At the front of a welding torch, one part joins the copper neck, the contact tip and the gas nozzle. Dimensions start at the neck's front face.

The neck is a tube, 16 mm outside and 10 mm inside, and your part is brazed into it. A wire liner 4 mm thick comes through the neck with shielding gas round it and ends at 32.8 mm. The contact tip has an M6 thread 7 mm long, and its shoulder must seat at 40 mm. The nozzle screws on with M14 × 1 from 10 to 20 mm, seats at 8 mm, and has a 16 mm bore ahead of that. Gas has to get from the liner's surroundings into the nozzle, evenly on both sides.

Current is 270 A at 60 % duty. Tips are changed daily, nozzles often. Make 3,000 a year.

Frequent tip changes call for threads that cut cleanly and don't seize, and the part must also braze and conduct. Free-cutting brass does all of that, and the whole part is turned from bar.

A spigot of 9.9 mm, 10 mm long, goes into the neck, and a 16 mm collar butts on its end, so the braze has both a sleeve and a face. The collar's front, at 8 mm, seats the nozzle. Then come the M14 × 1 thread and an 11 mm nose that leaves a gas space inside the nozzle. The nose is tapped M6 from 30 to 40 mm for the tip.

The 5 mm bore leaves 7.1 mm² round the liner. One 2 mm cross hole at 25 mm, drilled right through, gives two outlets with 6.3 mm² together, so they hardly throttle the gas. At that hole 63 mm² of brass remains, for 209 / 63 = 3.3 A/mm².

CAD program (CadQuery, mm):

```python
"""Tip holder."""

import cadquery as cq

LEAD_IN = 0.5
EDGE_BREAK = 0.3
NECK = 16
# (radius, height), with a chamfer on each square outside corner
TIP_HOLDER = [
    (2.5, -10 + EDGE_BREAK),
    (2.5 + EDGE_BREAK, -10),
    (4.95 - EDGE_BREAK, -10),
    (4.95, -10 + EDGE_BREAK),
    (4.95, 0),
    (NECK / 2 - LEAD_IN, 0),
    (NECK / 2, LEAD_IN),
    (NECK / 2, 8 - EDGE_BREAK),
    (NECK / 2 - EDGE_BREAK, 8),
    (7, 8),
    (7, 20 - EDGE_BREAK),
    (7 - EDGE_BREAK, 20),
    (5.5, 20),
    (5.5, 40 - LEAD_IN),
    (5.5 - LEAD_IN, 40),
    (2.5, 40),
]
TIP_THREAD = (30, 40)  # M6
GAS_HOLE = 2
GAS_HOLE_AT = 25

holder = cq.Workplane("XZ").polyline(TIP_HOLDER).close().revolve(360, (0, 0), (0, 1))

thread = (
    cq.Workplane("XY", origin=(0, 0, TIP_THREAD[0]))
    .circle(6 / 2)
    .extrude(TIP_THREAD[1] - TIP_THREAD[0])
)
gas_hole = (
    cq.Workplane("YZ", origin=(0, 0, GAS_HOLE_AT))
    .circle(GAS_HOLE / 2)
    .extrude(12, both=True)
)

result = holder.cut(thread).cut(gas_hole)
```
